Each of the two posts behind a seam welder's table is bolted on through this part, which must allow 4 mm of height setting up and down. It joins a 100 mm square tube arm, centred on it, to a flat vertical pad with four M16 threads at 156 mm across and 56 mm in height about the same centre; the washers are 30 mm in diameter, and an M12 levelling screw pushes up under the lower edge, 62 mm below centre and 13 mm from the pad. The post brings up to 2 kN down, acting about 190 mm behind the part, and 120 are needed a year.

The foot is a flange that must stay flat under its screws, so I cut it by laser from 20 mm S235 plate, 210 x 124 mm with 10 mm corners, and weld the arm to its back.

The four holes are upright slots 18 mm wide, with 8 mm between end centres. That gives an M16 screw the 4 mm each way, and leaves 18 mm of plate at the sides. The washers' edges stay 13 mm clear of the arm, room for its weld bead.

At the pad's face the load makes a moment of 2,000 × (0.19 + 0.02) = 420 N m. Pivoting on the lower edge, each upper screw is 90 mm up and takes 420 / (2 × 0.09) = 2.3 kN, little for M16. The plate bends over the 28 mm from tube to screw at about 16 MPa. The 20 mm thickness also gives the levelling screw a full seat under the edge.

The part in CadQuery (millimetres):

```python
"""Post foot, drawn lying flat: x runs across, y up the pad, and z from the pad's face to the arm. The origin is the middle of the face on the pad."""

import cadquery as cq

SIDES = (-1, 1)  # either side of the middle
FLANGE_T = 20
FOOT_W = 210
FOOT_H = 124
FOOT_BOLTS = (156, 56)
FOOT_SLOT = 18
FOOT_TRAVEL = 4


def grid(a, b):
    return [(u * a / 2, v * b / 2) for u in SIDES for v in SIDES]


def make_post_foot():
    slots = (
        cq.Workplane("XY")
        .pushPoints(grid(*FOOT_BOLTS))
        .slot2D(2 * FOOT_TRAVEL + FOOT_SLOT, FOOT_SLOT, 90)
        .extrude(FLANGE_T)
    )
    return (
        cq.Workplane("XY")
        .box(FOOT_W, FOOT_H, FLANGE_T, centered=(True, True, False))
        .edges("|Z")
        .fillet(10)
        .cut(slots)
    )


result = make_post_foot()
```
